This part carries a robot arm on a cart and holds the output spigot of its vertical first joint. Heights start at the mounting face.

- Cart: four M8 bolts, from 45°, and two 6 mm pins at 90° and 270°, on a 132 mm circle.
- Spigot: Ø104 (103.975 to 104.000), seated at 26.5 mm; 24 radial M4 threads at 31 mm, from 0°; 3 mm dowel at radius 48.8 mm, 187.5°.
- Two rubber rings stretch onto Ø110.8, from 27.1 to 36.4 mm. One has four 2.55 mm studs at 31 mm, from 7.5°.
- Under the spigot a cable spiral needs 46 mm radius and 6.5 mm height, above a 1 mm disc.
- An M12 x 1 connector, body Ø15 x 27 mm, points outward at -67.5° and stays inside a 190 mm circle.
- Inside: an earth screw and a cable saddle, both M3.
- Moment 335 N m; coolant mist; 2,000 a year.

The moment, the spigot's fit and the low connector shape this part. It is forged in 6061-T6, turned from both sides and nickel plated; nickel conducts under the earth lug, where anodising would insulate.

The first joint turns the moment all round. It is worst in line with two opposite bolts, 132 mm apart: the other two then lie on the tilting axis, and 335 N m pulls one M8 bolt with 335 / 0.132 = 2.5 kN. The plate is Ø150 x 10 mm.

The nose is 3.4 mm thick, between the Ø104 H7 bore and the rings' Ø110.8, with 24 countersinks. The spigot has 0.06 mm of play in it at the most, which the screws close before they clamp. A shoulder at 19 mm carries the disc and leaves the spiral its 6.5 mm.

The floor is 5.5 mm thick. The connector's axis lies 12 mm up, which puts the edge of its thread 0.5 mm above that floor. Its face is 57.5 mm out, so it ends at 84.5 mm, and a trough of 8 mm radius in the plate clears its body. A low boss, 20 mm wide, stands on the plate against the neck.

CAD program (FreeCAD, mm):

```python
"""Base. z = 0 is the level of the radial screws, 31 above the mounting face. The skin is the outside of the joint above, 60 in radius."""

import math
import FreeCAD as App
import Part
from FreeCAD import Vector

SHOULDER_HEIGHT = 96
SEAM = 7.8
STUD_HOLE = (2.5, 1.5)
NOSE_STEP = 4.6  # nose below the skin
NOSE_BORE = 8  # its bore below the skin
THROAT = 16  # inner edge of its seat below the skin
NOSE_TIP = 6
SEAT = 4.5
SPIRAL_ROOM = 14
HEAD_SEAT = (7.7, 0.6, 4.3)
DOWEL_AT = 11.2  # below the skin
DOWEL_OUT = 3
DOWEL_LOOSE = 3.03
LEAD, PILOT_LEAD = 0.5, 0.3  # lead-in chamfers
LARGE_R, LARGE_CROSS = 60, 65
RADIAL_SCREWS = 24
BASE_R, BASE_PLATE, BASE_NECK = 75, 10, 59
BASE_CIRCLE, BASE_HOLE = 66, 9  # four M8 on a circle of 132
BASE_FLOOR, BASE_PIN, BASE_PIN_DEPTH = 5.5, 6, 6
BOSS_R, BOSS_WIDTH, BOSS_HEIGHT = 65, 20, 8  # the low boss that stands on the plate against the neck
BOSS_ROOT, BOSS_CORNER, BOSS_EDGE, NECK_FOOT = 3.2, 2, 1, 0.76  # its blends and its top edge; the blend of neck and boss into the plate
INLET_ANGLE = -67.5
INLET_LENGTH = 27
INLET_HEIGHT = 12  # as low as its thread can lie over the floor
INLET_FACE = 57.5
INLET_THREAD = 12
INLET_SHANK = 14
INLET_TROUGH = 16
SADDLE_AT = 22
SADDLE_ANGLE = 0
EARTH_AT = 33
EARTH_ANGLE = -135
BASE_GLIDE = -12
Z = Vector(0, 0, 1)


def polar(r, angle, z=0):
    return Vector(r * math.cos(math.radians(angle)), r * math.sin(math.radians(angle)), z)


def spaced(count, shift=0):
    """Angles all round, the first `shift` pitches from +x."""
    return [(k + shift) * 360 / count for k in range(count)]


def radial(r, angle, z=0):
    """A place on a round face, with its z pointing outward."""
    return App.Placement(polar(r, angle, z), App.Rotation(Z, angle) * App.Rotation(Vector(0, 1, 0), 90))


def corners(outside, inside):
    """The closed outline of a turned piece. Both sides are (r, z) with z rising; a third number chamfers that corner."""
    ring, points = [*outside, *reversed(inside)], []
    for before, (r, z, *edge), after in zip(ring[-1:] + ring, ring, ring[1:] + ring[:1]):
        for other in (before, after) if edge else ():
            share = edge[0] / math.dist((r, z), other[:2])
            points.append((r + (other[0] - r) * share, z + (other[1] - z) * share))
        if not edge:
            points.append((r, z))
    return points


def turned(outside, inside):
    """A turned piece about the z axis."""
    points = [Vector(r, 0, z) for r, z in corners(outside, inside)]
    return Part.Face(Part.makePolygon(points + points[:1])).revolve(Vector(0, 0, 0), Z, 360)


def head_seat():
    """A sunk 90 degree seat and its clearance hole through a nose, below z = 0."""
    mouth, deep, clear = HEAD_SEAT
    end = NOSE_STEP - NOSE_BORE - 1
    return turned([(clear / 2, end), (clear / 2, (clear - mouth) / 2 - deep), (mouth / 2, -deep), (mouth / 2, 0.1)], [(0, end), (0, 0.1)])


def blend(centre, start, end, radius):
    """The short arc from start to end."""
    middle = centre + ((start - centre) + (end - centre)).normalize() * radius
    return Part.Arc(start, middle, end).toShape()


def boss_plan():
    """The outline of the boss outside the neck, with its blended corners, on z = 0."""
    half = BOSS_WIDTH / 2
    root_x = math.sqrt((BASE_NECK + BOSS_ROOT) ** 2 - (half + BOSS_ROOT) ** 2)
    corner_x = math.sqrt((BOSS_R - BOSS_CORNER) ** 2 - (half - BOSS_CORNER) ** 2)
    flanks, on_neck, on_rim = [], [], []
    for side in (-1, 1):
        root = Vector(root_x, side * (half + BOSS_ROOT), 0)
        corner = Vector(corner_x, side * (half - BOSS_CORNER), 0)
        neck_end = root * (BASE_NECK / (BASE_NECK + BOSS_ROOT))
        rim_end = corner * (BOSS_R / (BOSS_R - BOSS_CORNER))
        root_end = Vector(root_x, side * half, 0)
        corner_end = Vector(corner_x, side * half, 0)
        flanks.append([blend(root, neck_end, root_end, BOSS_ROOT),
                       Part.LineSegment(root_end, corner_end).toShape(),
                       blend(corner, corner_end, rim_end, BOSS_CORNER)])
        on_neck.append(neck_end)
        on_rim.append(rim_end)
    rim = Part.Arc(on_rim[0], Vector(BOSS_R, 0, 0), on_rim[1]).toShape()
    neck = Part.Arc(on_neck[1], Vector(BASE_NECK, 0, 0), on_neck[0]).toShape()
    return Part.Face(Part.Wire([*flanks[0], rim, *reversed(flanks[1]), neck]))


BASE_UNDER = LARGE_CROSS - SHOULDER_HEIGHT  # the mounting face, below the ring of J1
top, floor = BASE_UNDER + BASE_PLATE, BASE_UNDER + BASE_FLOOR
nose_r = LARGE_R - NOSE_STEP

# the top edge of the boss is turned; the cone's seam is kept away from it
boss = boss_plan().extrude(Vector(0, 0, BOSS_HEIGHT))
edge_cone = Part.makeCone(BOSS_R - BOSS_EDGE + BOSS_HEIGHT, BOSS_R - BOSS_EDGE, BOSS_HEIGHT)
boss = boss.common(edge_cone.rotated(Vector(0, 0, 0), Z, 180))
boss = boss.translated(Vector(0, 0, top))

base = turned(
    [(BASE_R, BASE_UNDER, LEAD), (BASE_R, top, LEAD), (BASE_NECK, top), (BASE_NECK, -SEAM / 2),
     (nose_r, -SEAM / 2), (nose_r, NOSE_TIP, LEAD)],
    [(0, BASE_UNDER), (0, floor), (LARGE_R - THROAT, floor),
     (LARGE_R - THROAT, BASE_GLIDE), (LARGE_R - SPIRAL_ROOM, BASE_GLIDE), (LARGE_R - SPIRAL_ROOM, -SEAT, PILOT_LEAD),
     (LARGE_R - NOSE_BORE, -SEAT), (LARGE_R - NOSE_BORE, NOSE_TIP, LEAD)])
base = base.fuse(boss).removeSplitter()

# the foot of neck and boss on the plate
foot = [e for e in base.Edges
        if all(abs(v.Z - top) < 1e-4 and math.hypot(v.X, v.Y) < BOSS_R + 1 for v in e.Vertexes)]
base = base.makeFillet(NECK_FOOT, foot)

# the seats of the screws, the dowel's hole and the holes for the V-ring's studs
half_pitch = 180 / RADIAL_SCREWS
seat = head_seat()
holes = [seat.transformed(radial(nose_r, a).toMatrix()) for a in spaced(RADIAL_SCREWS)]
dowel_depth = DOWEL_OUT + 0.5
holes.append(Part.makeCylinder(DOWEL_LOOSE / 2, dowel_depth, polar(LARGE_R - DOWEL_AT, 180 + half_pitch, -SEAT - dowel_depth)))
stud_d, stud_depth = STUD_HOLE
for a in spaced(4):
    angle = a + half_pitch
    holes.append(Part.makeCylinder(stud_d / 2, stud_depth + 1, polar(nose_r - stud_depth, angle), polar(1, angle)))

for a in spaced(4, 0.5):
    holes.append(Part.makeCylinder(BASE_HOLE / 2, BASE_PLATE + 2, polar(BASE_CIRCLE, a, BASE_UNDER - 1)))
for a in (90, 270):  # locating holes
    holes.append(Part.makeCylinder(BASE_PIN / 2, BASE_PIN_DEPTH, polar(BASE_CIRCLE, a, BASE_UNDER)))

inlet_z = BASE_UNDER + INLET_HEIGHT
outward = polar(1, INLET_ANGLE)
holes.append(Part.makeCylinder(INLET_TROUGH / 2, INLET_LENGTH, polar(INLET_FACE, INLET_ANGLE, inlet_z), outward))
holes.append(Part.makeCylinder(INLET_THREAD / 2, INLET_SHANK + 1, polar(INLET_FACE - INLET_SHANK - 1, INLET_ANGLE, inlet_z), outward))

for r, a in ((SADDLE_AT, SADDLE_ANGLE), (EARTH_AT, EARTH_ANGLE)):
    holes.append(Part.makeCylinder(3 / 2, BASE_FLOOR + 2, polar(r, a, BASE_UNDER - 1)))

result = base.cut(holes)
Part.show(result)
```
